- Job: carries a heavy robot arm on a concrete floor and spreads its load to the anchors.
- Datum: the arm's turning axis; x to the rear, y across.
- Floor: six M20 anchors at x = −420, 28 and 476, y = ±398 mm.
- Arm's foot: eight M24 bolts of class 10.9 from above, at (−305, ±215), (−205, ±300), (200, ±310) and (310, ±310). They reach 38 mm below the foot's face. There is no access from underneath.
- Load: about 60 kN m of overturning in an emergency stop, from any direction, and 17.5 kN m of twist.
- Site: foundry floors; the unit is moved between sites.
- 400 a year.

The bolts can only be held from above, so the plate itself is the nut. At 50 mm thick it takes the full 38 mm of each M24, 1.6 diameters, with threads cut right through so that chips fall out.

Bending is mild. It is worst lengthwise, where 60 kN m pulls the two rear anchors with about 60 / 0.896 = 67 kN, 166 mm from the nearest foot bolts. Over the 860 mm width that is about 31 MPa.

S355 plate is flame-cut to 1,020 × 860 mm, then drilled and tapped. The outline follows the anchors. Its corners are cut off at 45° over 52 mm, which still leaves about 18 mm of steel beside the corner holes. The anchor holes are 24 mm, which gives M20 anchors 4 mm of play for holes drilled in concrete. The plate weighs about 340 kg.

CAD program (OpenSCAD, mm):

```openscad
// Floor plate.

$fn = 96;

eps = 1;

PLATE_T = 50;
FLOOR_PLATE = [
    [-482, 378], [-430, 430], [486, 430], [538, 378],
    [538, -378], [486, -430], [-430, -430], [-482, -378]
];
ANCHOR_HOLES = [for (x = [-420, 28, 476], y = [-398, 398]) [x, y]];
ANCHOR_HOLE_D = 24;
BASE_BOLTS = [
    for (p = [[-305, 215], [-205, 300], [200, 310], [310, 310]], hand = [1, -1])
        [p[0], hand * p[1]]
];
BASE_BOLT_SIZE = 24;

// Drilled holes, right through the plate.
module holes(spots, d) {
    for (spot = spots)
        translate([spot[0], spot[1], -eps])
            cylinder(d = d, h = PLATE_T + 2 * eps);
}

difference() {
    linear_extrude(PLATE_T)
        polygon(FLOOR_PLATE);
    holes(ANCHOR_HOLES, ANCHOR_HOLE_D);
    holes(BASE_BOLTS, BASE_BOLT_SIZE);
}
```
